Gear flanks that are hobbed and then hardened leave an uncertain backlash between a robot's layshaft and the wheel it drives. This part sits round the outer ring of each layshaft bearing, a taper roller bearing 47 mm outside and 15 mm wide with an outer ring 11.5 mm wide, and must let a fitter take up or give back 0.14 mm of backlash at a 20° pressure angle. On the shaft's opposite side, in line with that wheel, the motor's pinion drives the layshaft, also at 20°, with 0.12 mm of backlash. One seat is a 57.00 mm bore in cast iron, the other 56.96 mm in aluminium; both are 15 mm deep or a little more. The setting is made once, at assembly, and both ends of the shaft must be set alike. Each bearing loads its seat with up to 15 kN, in oil. 2,000 a year.

Backlash changes by 2 × tan 20° = 0.73 mm for each millimetre of centre distance, so 0.14 mm needs a shift of 0.19 mm. A ring whose bore lies 0.2 mm off centre gives that when it is turned a quarter either way from its middle setting.

Giving back the full amount moves the shaft towards the motor's pinion, and 0.2 mm takes 0.15 mm from that mesh. With its 0.12 mm of backlash those teeth would jam, and as both meshes lie in line, no other shape of this ring spares them. The designer of the motor's pinion and its wheel is therefore asked to cut the pair with 0.20 mm, which takes another 0.04 mm off the thickness of each gear's teeth. That leaves 0.05 mm when the full amount is given back, and 0.35 mm when it is taken up. This ring keeps its 0.2 mm.

It is turned from 42CrMo4 tube. The outside is ground first, and then the bore, off centre. At 57.04 mm outside, it is pressed 0.04 mm tight into the iron and 0.08 mm into the aluminium, which grows more when warm. The press fit holds the setting without a screw. The bore is 46.98 mm, tight on the bearing ring.

The wall runs from 4.83 to 5.23 mm, and 15 kN on the outer ring's 47 × 11.5 mm is only 28 MPa. A 2 mm drilled mark on the end face shows the thin side, so both sleeves can go in at the same angle. Chamfers of 0.8 mm on the outside lead them in.

The part in CadQuery (millimetres):

```python
"""Lay sleeve."""

import cadquery as cq

LEAD = 0.8  # lead-in chamfers
PRESS = 0.04
N7 = 0.02  # off the bore of bearing seats and of hubs that are shrunk on
LAY_BEARING = (25, 47, 15)
LAY_SLEEVE, LAY_THROW = 57, 0.2

sleeve = (
    cq.Workplane("XY")
    .circle((LAY_SLEEVE + PRESS) / 2)
    .circle((LAY_BEARING[1] - 3 * LAY_THROW) / 2)
    .extrude(LAY_BEARING[2])
    .edges("%CIRCLE")
    .chamfer(LEAD)
)

cup_seat = (
    cq.Workplane("XY", origin=(LAY_THROW, 0, 0))
    .circle((LAY_BEARING[1] - N7) / 2)
    .extrude(LAY_BEARING[2])
)

mark = (
    cq.Workplane("XZ", origin=((LAY_SLEEVE + LAY_BEARING[1]) / 4, 0, LAY_BEARING[2]))
    .polyline([(0, -1.6), (1, -1), (1, 0), (0, 0)])
    .close()
    .revolve(360, (0, 0), (0, 1))
)

result = sleeve.cut(cup_seat).cut(mark)
```
